Please design the tyre for the driven wheels of an indoor robot, two per robot and 200 a year.

It sits on an aluminium rim 135 mm in diameter and 40 mm wide, plain and without flanges. The axle is 75 mm above the floor, and the robot's speed and odometry are reckoned from that. The wheel presses on the floor with 127 to 178 N. It drives with 5 N m for long periods and 15 N m at peak. The surface must grip dry, smooth floors with a coefficient of 0.6.

The robot turns on the spot about a point between its wheels, so the tyre twists on the floor many times a day. It also meets door sills up to 10 mm high. The tyre may not be wider than the rim.

Rim and axle height leave a ring 7.5 mm thick. I choose TPU, injection moulded straight onto the primed hub, which stands in the mould. It resists abrasion, and the bond needs no flange or groove. At 15 N m the pull at the rim is 222 N on 17,000 mm², about 0.01 MPa.

The running face is slightly crowned: 150 mm in the middle and 149.4 mm near the edges. That does two jobs. The middle carries most of the load, so the tyre twists more easily when the robot turns on the spot. It also gives a slope of 1° each way from the middle, where the mould's halves part, so the tread comes out without a separate draft.

The last 3 mm at each side slope down to 144 mm, so no sharp edge is left to tear on a sill. Grip on the real floors has to be tested.

The part in FreeCAD (millimetres):

```python
"""Tread. Crowned a little, so that it leaves its mould and pivots easily."""

import FreeCAD as App
import Part
from FreeCAD import Vector

WHEEL_D = 150
WHEEL_W = 40
TREAD_T = 7.5
TREAD_EDGE = 3
TREAD_CROWN = 0.3
RIM_D = WHEEL_D - 2 * TREAD_T


def turned(*points):
    """Half the section of a round piece, from (diameter, height) points."""
    half = [Vector(d / 2, 0, z) for d, z in points]
    return Part.Face(Part.makePolygon(half + half[:1]))


side = [(WHEEL_D - 2 * TREAD_CROWN, WHEEL_W / 2 - TREAD_EDGE), (WHEEL_D - 2 * TREAD_EDGE, WHEEL_W / 2), (RIM_D, WHEEL_W / 2)]
section = turned(*[(d, -z) for d, z in reversed(side)], (WHEEL_D, 0), *side)
tread = section.revolve(Vector(0, 0, 0), Vector(0, 0, 1), 360)

result = tread
Part.show(result)
```
